A crossed roller ring sits in the underside of an alignment table and needs holding from below. Measure from the table's underside, on the ring's axis.
- The ring's outer half is 21 in diameter, in a 21 mm bore, with its lower face 0.5 mm up inside. It must be clamped without play.
- The inner half, up to 14.2 in diameter, turns and must stay free.
- The table has four M2 threads, 4.4 deep, on a 25.5 mm circle.
- The customer's M3 fixture screws may come through the table 17.6 mm from the axis.
- A bar 11 mm wide crosses the ring's axis 3.8 mm below the table. It turns about that axis under the part, by up to 15° each way, so nothing may hang down to it.
- The payload presses the table onto the ring; only lifting and tilting load this part.
- 800 a year.

To clamp the ring for certain, the retainer must touch it before it touches the table. Its spigot is 0.7 high against the ring's 0.5 of depth, so a 0.2 mm gap stays under the flange and the screws' whole force goes into the ring. The spigot is 20.96 across and centres in the ring's own bore.

The flange is 31 in diameter, which leaves 0.6 mm to an M3 fixture screw. At 2.5 thick it ends 2.7 below the table, 1.1 above the moving bar. Cap heads standing on it would be 2 high. They would sit at 45° to the bar, which would strike them after turning about 9.5°, so the four screws are countersunk flush.

A 17 mm bore keeps 1.4 mm clear round the inner ring. I turn the part from C45 bar, with spigot, face and bore in one clamping so that they run true, and drill the countersunk holes in a jig.

The model, in FreeCAD:

```python
"""Ring retainer. The flange's upper face lies on z = 0, 0.2 below the table's underside; the spigot points up."""

import math
import FreeCAD as App
import Part
from FreeCAD import Vector

SLIP = 0.04  # play of a spigot in its bore
CLEAR = {2: 2.4, 2.5: 2.9, 3: 3.4, 4: 4.5}
RING_OD = 21
RING_OUTER_SHOULDER = 17
RETAINER_D = 31
RETAINER_T = 2.5
RETAINER_SPIGOT = 0.7
RETAINER_PCD = 25.5
SUNK_HEAD = 4.48  # ISO 10642 M2: the heads lie flush, clear of the pivot bar


def grid(along, across, x=0, y=0):
    return [(x + i * along / 2, y + j * across / 2) for i in (-1, 1) for j in (-1, 1)]


RETAINER_SCREWS = grid(*[RETAINER_PCD * math.cos(math.radians(45))] * 2)

retainer = Part.makeCylinder(RETAINER_D / 2, RETAINER_T, Vector(0, 0, -RETAINER_T))
spigot = Part.makeCylinder((RING_OD - SLIP) / 2, RETAINER_SPIGOT)
retainer = retainer.fuse(spigot).removeSplitter()

height = RETAINER_T + RETAINER_SPIGOT
retainer = retainer.cut(Part.makeCylinder(RING_OUTER_SHOULDER / 2, height + 2, Vector(0, 0, -RETAINER_T - 1)))

for x, y in RETAINER_SCREWS:
    hole = Part.makeCylinder(CLEAR[2] / 2, height + 2, Vector(x, y, -RETAINER_T - 1))
    # 90 degree countersink, open at the underside
    sink = Part.makeCone(SUNK_HEAD / 2, 0, SUNK_HEAD / 2, Vector(x, y, -RETAINER_T))
    retainer = retainer.cut(hole).cut(sink)

result = retainer
Part.show(result)
```
